Two lamps light the pipe beside the lens of an inspection camera, and each needs a housing, 600 a year in all. From the lamp's centre, the camera's flat tip has M1.6 threads at 10.6 mm along and 3.6 mm across, four in all, and a 2 mm wire hole 2 mm off centre across; a tilting head passes 6.7 mm away on the long side opposite that hole, and the round camera allows no corner beyond 25 mm from its own axis, which lies 15.6 mm off on that same side. The housing takes a twin LED module 17 × 7.8 mm and 4.3 mm high that gives off about 1 W, behind a round-ended glass 18.1 × 8.9 × 1 mm, in dirty water. A nitrile gasket of the housing's outline, 0.5 mm thick and squeezed to 0.4 mm, lies between housing and tip and seals round the wire hole.

The lamp must shed its heat and keep water from the wire, in a strip only a little wider than the module. I mill it from 6061, which leads 1 W through the gasket into the camera's tip: 0.4 mm of rubber at 0.25 W/mK over some 300 mm² costs only about 5 °C. The flat back presses the gasket round the wire hole. The block is 26.4 × 12.4 × 7 mm, so it clears the tilting head by 0.5 mm.

A round-ended pocket 5.5 mm deep holds the module and leaves a 1.5 mm floor. Its mouth is 1 mm wider for the first millimetre, which makes a ledge for bonding the glass flush with the front.

The corners are rounded about the screw centres at 2.6 mm. That leaves an even 1 mm wall round each sunk head and keeps the block inside the camera's circle. One 2 mm hole passes the wires. The block is milled on a carrier, which is faced off at the end.

The part in FreeCAD (millimetres):

```python
"""Lamp housing."""

import FreeCAD as App
import Part
from FreeCAD import Vector

Z = Vector(0, 0, 1)
SIDES = (-1, 1)
CLEAR = {1.6: 1.8, 2: 2.4, 3: 3.4, 4: 4.5, 5: 5.5, 6: 6.6}
LAMP = (26.4, 12.4)
LAMP_T = 7
LAMP_PITCH = 9.2
LAMP_D = 8
LAMP_WIRE = 2
LAMP_SCREWS = [(a * 10.6, b * 3.6) for a in SIDES for b in SIDES]


def slot(pitch, d, z):
    """A slot face along x, centred on the z axis at height z."""
    a, r = pitch / 2, d / 2
    edges = [
        Part.LineSegment(Vector(-a, -r, z), Vector(a, -r, z)),
        Part.Arc(Vector(a, -r, z), Vector(a + r, 0, z), Vector(a, r, z)),
        Part.LineSegment(Vector(a, r, z), Vector(-a, r, z)),
        Part.Arc(Vector(-a, r, z), Vector(-a - r, 0, z), Vector(-a, -r, z)),
    ]
    return Part.Face(Part.Wire([e.toShape() for e in edges]))


def bore(part, at, way, d, deep):
    """A flat-bottomed or through hole."""
    return part.cut(Part.makeCylinder(d / 2, deep, Vector(*at), way))


def sunk(part, at, way, m, head_d, head_deep, through):
    """A counterbored clearance hole."""
    part = bore(part, at, way, CLEAR[m], through)
    return bore(part, at, way, head_d, head_deep)


housing = Part.makeBox(LAMP[0], LAMP[1], LAMP_T, Vector(-LAMP[0] / 2, -LAMP[1] / 2, 0))
uprights = [e for e in housing.Edges if e.BoundBox.ZLength > LAMP_T / 2]
housing = housing.makeFillet(2.6, uprights)
for deep, d in ((1, LAMP_D + 1), (5.5, LAMP_D)):
    housing = housing.cut(slot(LAMP_PITCH, d, LAMP_T).extrude(Vector(0, 0, -deep)))
for x, y in LAMP_SCREWS:
    housing = sunk(housing, (x, y, LAMP_T), -Z, 1.6, 3.2, 1.6, LAMP_T)
housing = bore(housing, (0, LAMP_WIRE, 0), Z, 2, 2)

result = housing
Part.show(result)
```
